On a parts washer, a flexible spout stands on a brass elbow that is screwed to a short pipe from the pump housing's side. When users swing the spout, the elbow tries to turn on the pipe and loosen it. This part must stop that.

Datum: the pipe's axis, at the housing's outer face.

- The elbow's upright neck is 20.5 mm in diameter, with its axis 40 mm out from the housing. It is free from 10.5 to 22 mm above the pipe's axis; a sealing ring seats on top.
- The elbow's distance from the housing varies by ±0.7 mm, as its thread is stopped where it stands upright.
- A lock nut 22 mm across flats sits on the pipe, 12 to 18 mm out.
- The housing has two M4 nuts, 13 mm either side of the axis and 30 mm above it.
- Turning load: 2 N m about the pipe.
- Submerged in cleaner. 4,000 a year.

The neck is best held as far from the pipe's axis as possible, since the force falls with the lever. I put a flat plate round it, centred 19 mm up: above the lock nut, and 2 mm below the sealing face. The force there is 2,000 / 19 = 105 N.

The part is a simple angle, laser cut from 1.52 mm DC01 and bent once. It is then painted all over, cut edges too, since bare steel would rust in the cleaner; a coat under 0.1 mm thick still lets the neck into its opening. A 19 mm foot stands against the housing, with two 5 mm holes for the M4 screws. The plate reaches 58 mm out and is 38 mm wide, which leaves about 8.5 mm of metal on each side of the neck.

The opening is a slot, not a round hole. Across, it is 20.9 mm, so the neck has only 0.2 mm each side and can hardly turn. Along the pipe it is 23 mm, which leaves 1.2 mm each way and covers the elbow's ±0.7 mm.

The part in CadQuery (millimetres):

```python
"""Elbow seat."""

import cadquery as cq

GA16 = 1.52
SCREW_HOLE = 5
ELBOW = 22
ELBOW_SET = 18
SEAT_W, SEAT_L, SEAT_Z, SEAT_H, SEAT_SLOT, SEAT_SCREW = 38, 58, 19, 19, (23, 20.9), (13, 30)
SIDES = (-1, 1)

SEAT_SCREWS = [(s * SEAT_SCREW[0], SEAT_SCREW[1]) for s in SIDES]

back, front = SEAT_Z - GA16 / 2, SEAT_Z + GA16 / 2

seat = (
    cq.Workplane("YZ")
    .polyline([
        (back, 0),
        (SEAT_Z + SEAT_H, 0),
        (SEAT_Z + SEAT_H, GA16),
        (front, GA16),
        (front, SEAT_L),
        (back, SEAT_L),
    ])
    .close()
    .extrude(SEAT_W / 2, both=True)
    .edges(cq.selectors.NearestToPointSelector((0, front, GA16)))
    .fillet(GA16)
    .edges(cq.selectors.NearestToPointSelector((0, back, 0)))
    .fillet(2 * GA16)
)

screws = cq.Workplane("XY").pushPoints(SEAT_SCREWS).circle(SCREW_HOLE / 2).extrude(SEAT_L)
slot = cq.Workplane("ZX").center(ELBOW_SET + ELBOW, 0).slot2D(*SEAT_SLOT).extrude(ELBOW)

result = seat.cut(screws).cut(slot)
```
